- Clamps the outer ring of a servo motor's rear bearing into its bracket, and keeps the power leads behind it away from the rotor.
- Datum: the bearing's front face. The bearing is 15 × 35 × 11; its seal begins inside radius 14.7.
- The bracket's face lies 0.2 mm behind the datum. It has three holes, 3.3 wide and 2 deep, at radius 22.5 (0°, 120°, 240°).
- Three M3 screws come through the bracket from behind, at radius 22 (60°, 180°, 300°), and end 3 mm in front of the datum. Nobody can hold a nut there.
- The rotor turns 5 mm in front of the datum. A resin ring of 54.6 mm bore surrounds the place.
- Screws tightened to 0.3 N m; thrust up to 98 N. 20,000 a year.

The screws arrive from behind, so the plate has to be its own nut. In 3 mm S235 an M3 thread has six turns, enough for the roughly 500 N that 0.3 N m puts on each screw. The plate is stamped, tapped and zinc plated.

Its hole is 30 mm, so it presses on the outer ring from radius 15 outwards and stays off the seal. As the bracket lies 0.2 mm further back, all of the clamping force reaches the ring.

The plate must not turn or drop while the screws search for their threads. Three pegs, 3 mm across, are half-sheared 1.5 mm out of the sheet and enter the bracket's holes by 1.3 mm, with 0.15 mm of play round them. They cost no extra piece. Being loose, they stop it turning and sliding, but not lifting off. So the bracket lies with the bearing's front face up, and a jig presses the plate down until the screws, driven from below, have caught.

The rim is 53 mm in diameter. It leaves 0.8 mm to the resin ring, less than a lead's thickness, and the front face stays 2 mm from the rotor.

The model, in CadQuery:

```python
"""Bearing plate. Three half-sheared pegs locate it, and its rim shuts the leads off from the rotor.

z = 0 is the face toward the rotor, and z runs toward the bracket; the datum, the bearing's front face, lies at z = 3.
"""

import cadquery as cq

REAR_HOLE_D = 30
PLATE_D = 53
PLATE_T = 3
PLATE_SCREW_R = 22
PLATE_PEG_R = 22.5
PLATE_PEG_D = 3
PLATE_PEG_H = 1.5

plate = (
    cq.Workplane("XY")
    .circle(PLATE_D / 2)
    .circle(REAR_HOLE_D / 2)
    .extrude(PLATE_T)
)
screws = (
    cq.Workplane("XY")
    .polarArray(PLATE_SCREW_R, 60, 360, 3)
    .circle(3 / 2)
    .extrude(PLATE_T)
)
pegs = cq.Workplane("XY").polarArray(PLATE_PEG_R, 0, 360, 3).circle(PLATE_PEG_D / 2)

result = (
    plate.cut(screws)
    .union(pegs.extrude(PLATE_T + PLATE_PEG_H))
    .polarArray(PLATE_PEG_R, 0, 360, 3)
    .circle(PLATE_PEG_D / 2)
    .cutBlind(PLATE_PEG_H)
)
```
